- Two of these hold up the cargo floor of a drone, one at x 40 on each side of the centreline, and pass its load to the belly.
- Datum: y aft from the front frame's rear face, z down from the floor's underside.
- The rear frame is at y 288.
- The belly's drain, a hole of 4, is on the centreline at y 17.
- The belly's inside face at x 43 lies at z 21.1 at the front, 20.2 in the middle and 17.5 at the back, in a smooth curve; at x 37 it lies 0.6 lower. It is a formed plastic shell, 1.5 thick, that must not be loaded at points.
- Cargo of 20 kg at 3.8 g: 746 N, so 373 N on each.
- Two webbing straps, 25 wide and 1.2 thick, cross under the floor at y 64 and y 224 and must slide freely.
- Some damp. 80 a year.

Since the belly can't take point loads, I fill the gap along its whole length with a beam on edge, glued to floor, belly and both frames.

Plywood 6 thick gives an edge of 280 x 6 = 1,680 mm², without the 8 that a notch for water takes. The 373 N then presses on the shell with about 0.2 MPa, which neither glue nor plastic notices. The thin shell gives, though, so I count on beam and floor to span the 288 between the frames: 373 x 288 / 8 = 13,400 N mm. The beam, 20 high in the middle, with half the floor, 78 x 6, glued on as its flange has a section modulus of 1,060 mm³, so it sees about 13 MPa, which plywood bears. Only 17 to 21 high and glued at both edges, it won't buckle.

A laser cuts the belly's curve as easily as a straight line, and one outline serves both sides because the piece is flat. The lower edge stops 0.15 short of the shell for glue at the beam's outer face. It is cut square and the belly falls away inboard, so the gap grows to 0.75 at the inner face, and the glue must be a thick one that fills it.

Two notches in the top edge, 30 wide and 2 deep with rounded corners, let the straps through under the floor. Varnish keeps the damp out of the cut edges. With an unbroken lower edge, though, the beam would dam the belly: water outboard of it couldn't reach the drain. So that edge has a notch 8 wide and 4 high at y 17, abreast of the drain, which must be kept free of glue. So near the frame the beam bends less than a quarter as hard as in the middle, and the 17 left above the notch are enough.

The model, in CadQuery:

```python
"""Cargo bearer, drawn flat: x runs aft, with the front frame's rear face at x 883; y runs up, with the floor's underside at y -118; z is the thickness."""

import math
import cadquery as cq

SHELL = 1.5
BOND = 0.1  # glue line between cut faces
BED = 0.15  # glue line on the free side of a formed shell
DRAFT = 1.8  # of the formed shells' sides
HULL = (
    (14, 17, 4, 38, 21, 2, 2, 0),
    (50, 38, -9, 43, 16, 2, 2.3, 0),
    (90, 59, -26, 47, 11, 2.1, 2.8, 0),
    (135, 77, -61, 51, 6, 2.2, 3.2, 0),
    (200, 92, -82, 55, 2, 2.3, 3.2, 0),
    (290, 104, -101, 62, 0, 2.5, 3.3, 0),
    (430, 112, -122, 75, 0, 2.7, 3.4, 0),
    (560, 116, -134, 90, 0, 2.8, 3.5, 0),
    (880, 117, -142, 131, 0, 2.7, 3.5, 0),
    (1120, 116, -140, 154, 0, 2.6, 3.5, 0),
    (1260, 114, -133, 146, 0, 2.7, 3.5, 0),
    (1400, 109, -115, 122, 0, 2.8, 3.4, 0),  # tail
    (1490, 80, -62, 104, 0, 2.4, 2.6, 0),
    (1560, 47, -7, 87, 40, 2, 2, 0),
)
NOSE_END = 300
HATCH_SEAMS = (NOSE_END, 560, 880, 1175, 1400)
PLY = 6
LIP = 8  # bonded lap of a fairing under a shell
SPAR_Y = 1192
SPAR_W = 30
FRAME_Y = (NOSE_END + LIP + 3, HATCH_SEAMS[1] - PLY / 2, HATCH_SEAMS[2] - PLY / 2, SPAR_Y - SPAR_W / 2 - BOND - PLY, HATCH_SEAMS[4] - PLY / 2)  # front faces
FLOOR_Z = (-78, -112, -112, -92)
TAB_X = 40
STRAP_W = 25
CARGO_STRAP_OFFSET = 80
DRAIN_Y = 900  # of the belly's drain in this bay
LIMBER_W, LIMBER_H = 8, 4
CARGO_Y = (FRAME_Y[2] + PLY + FRAME_Y[3]) / 2


def tan(degrees):
    return math.tan(math.radians(degrees))


def steps(first, last, pitch):
    count = max(round(abs(last - first) / pitch), 1)
    return [first + (last - first) * k / count for k in range(count + 1)]


def row_at(rows, s):
    """A table's values at station s, on curves that pass through its rows and never overshoot them."""
    rates = [[(v - u) / (b[0] - a[0]) for u, v in zip(a[1:], b[1:])] for a, b in zip(rows, rows[1:])]
    slopes = [rates[0], *([2 * p * q / (p + q) if p * q > 0 else 0 for p, q in zip(a, b)] for a, b in zip(rates, rates[1:])), rates[-1]]
    k = min(max(sum(r[0] <= s for r in rows) - 1, 0), len(rows) - 2)
    h = rows[k + 1][0] - rows[k][0]
    t = (s - rows[k][0]) / h
    return [(1 + 2 * t) * (1 - t) ** 2 * a + t * (1 - t) ** 2 * h * p + t * t * (3 - 2 * t) * b + t * t * (t - 1) * h * q
            for a, b, p, q in zip(rows[k][1:], rows[k + 1][1:], slopes[k], slopes[k + 1])]


def hoop_point(rows, y, turn, wall=0.0):
    """A point of a body's section at y, wall inside its surface; turn counts from the port side, upward."""
    if wall:
        normal = on_body(rows, y, turn).zDir
        outward = cq.Vector(normal.x, 0, normal.z)
        return hoop_point(rows, y, turn) - outward * (wall / outward.Length**2)
    half, bottom, top, mid, above, below, lean = row_at(rows, y)
    c, s = math.cos(math.radians(turn)), math.sin(math.radians(turn))
    power, high = (above, top - mid) if s > 0 else (below, mid - bottom)
    r = (abs(c) ** power + abs(s) ** power) ** (-1 / power)
    draft = 0 if rows is HULL and s > 0 else high * abs(r * s) * tan(DRAFT)
    x = (half - draft) * r * c
    return cq.Vector(x, y, mid + high * r * s - x * tan(lean) * max(r * s, 0))


def hull_z(x, y, side, wall):
    """Height of the deck (1) or the belly (-1) at (x, y), wall inside it."""
    low, high = 0, 90
    while high - low > 1e-4:
        point = hoop_point(HULL, y, side * (low + high) / 2, wall)
        low, high = ((low + high) / 2, high) if point.x > x else (low, (low + high) / 2)
    return point.z


def on_body(rows, y, turn):
    """The plane that touches a body at that point, z outward."""
    round_way = hoop_point(rows, y, turn + 0.1) - hoop_point(rows, y, turn - 0.1)
    long_way = hoop_point(rows, y + 0.5, turn) - hoop_point(rows, y - 0.5, turn)
    return cq.Plane(hoop_point(rows, y, turn), round_way, long_way.cross(round_way))


bay = 2
middle = CARGO_Y
strap_offset = CARGO_STRAP_OFFSET

top = FLOOR_Z[bay] - PLY - BOND
belly = [(y, hull_z(TAB_X + PLY / 2, y, -1, SHELL + BED)) for y in steps(FRAME_Y[bay] + PLY + BOND, FRAME_Y[bay + 1] - BOND, 30)]

beam = (
    cq.Workplane("XY")
    .moveTo(*belly[0])
    .spline(belly[1:], includeCurrent=True)
    .lineTo(belly[-1][0], top)
    .lineTo(belly[0][0], top)
    .close()
    .extrude(PLY)
)
straps = (
    cq.Workplane("XY")
    .pushPoints([(middle - strap_offset, top), (middle + strap_offset, top)])
    .rect(STRAP_W + 5, 4)
    .extrude(PLY)
    .edges("|Z")
    .fillet(1.5)
)
# water runs through here to the drain; keep it free of glue
limber = (
    cq.Workplane("XY")
    .center(DRAIN_Y, hull_z(TAB_X + PLY / 2, DRAIN_Y, -1, SHELL + BED))
    .rect(LIMBER_W, 2 * LIMBER_H)
    .extrude(PLY)
    .edges("|Z")
    .fillet(1.5)
)

result = beam.cut(straps).cut(limber)
```
